- Four solvent lines leave their bottles close together. Each needs a marker that shows which solvent it carries, so that nobody puts a line in the wrong bottle.
- Line: FEP tube, 4.8 mm outside, through which the pump draws. The marker goes on after the line is connected at both ends, and comes off again when the solvent changes.
- Datum: the line's axis. A sensor lead of 3.6 mm runs alongside, its centre 8.5 mm from that axis, and must not be pushed away.
- The marker needs a flat face, at least 12 x 18 mm, for a written name. It must stay parallel to the line and not slide down it.
- No load but its own weight and the touch of a gloved hand.
- Fume hood, 15 to 32 °C, with occasional solvent drips.
- 3,200 a year.

The line cannot be threaded through, so the tag has to snap on from the side. I cut it from 1.5 mm PP sheet and fold both ends down. The outline and both keyholes are cut while the sheet is flat, and no mould is needed.

Each end has a 4.4 mm hole, 0.4 mm tighter than the line, with a 4 mm slot leading in from below. That squeeze holds the tag where it is put. A slot of 2.4 mm would be too narrow: it would pinch the line to half its diameter, and FEP does not spring round from that but keeps a crease, which would throttle the pump's supply. At 4 mm the line has to give only 0.8 mm on its way in, and the hole still closes round more than half of it. Two grips at the ends of a 24 mm length keep the face parallel to the line; one would let it tilt.

The face is 13 mm wide and flat over 18 mm. It stands 2.1 mm clear of the tube. Half its width is 6.5 mm, and the lead begins 6.7 mm from the axis, so the two lie side by side.

CAD program (CadQuery, mm):

```python
"""Solvent tag. The tube runs along x, through a keyhole in each bent end."""

import cadquery as cq

T = 1.5  # sheet thickness and inside bend radius
BEND = 2 * T

TAG_BACK, TAG_END = 4.5, 12

x = TAG_END - BEND
bend_z = TAG_BACK - T
tip_z = -5

# bent sheet, seen from the side
part = (
    cq.Workplane("XZ")
    .moveTo(-TAG_END, tip_z)
    .lineTo(-TAG_END, bend_z)
    .tangentArcPoint((BEND, BEND))
    .lineTo(x, TAG_BACK + T)
    .tangentArcPoint((BEND, -BEND))
    .lineTo(TAG_END, tip_z)
    .lineTo(TAG_END - T, tip_z)
    .lineTo(TAG_END - T, bend_z)
    .tangentArcPoint((-T, T))
    .lineTo(-x, TAG_BACK)
    .tangentArcPoint((-T, -T))
    .lineTo(-TAG_END + T, tip_z)
    .close()
    .extrude(13 / 2, both=True)
)

# rounded corners at the tips of both ends
part = part.edges("|X").edges("<Z").fillet(3)

# keyhole, open at the tip
keyhole = (
    cq.Workplane("YZ")
    .circle(2.2)
    .extrude(2 * TAG_END, both=True)
    .union(
        cq.Workplane("YZ")
        .center(0, -3)
        .rect(4, 6)
        .extrude(2 * TAG_END, both=True)
    )
)

result = part.cut(keyhole)
```
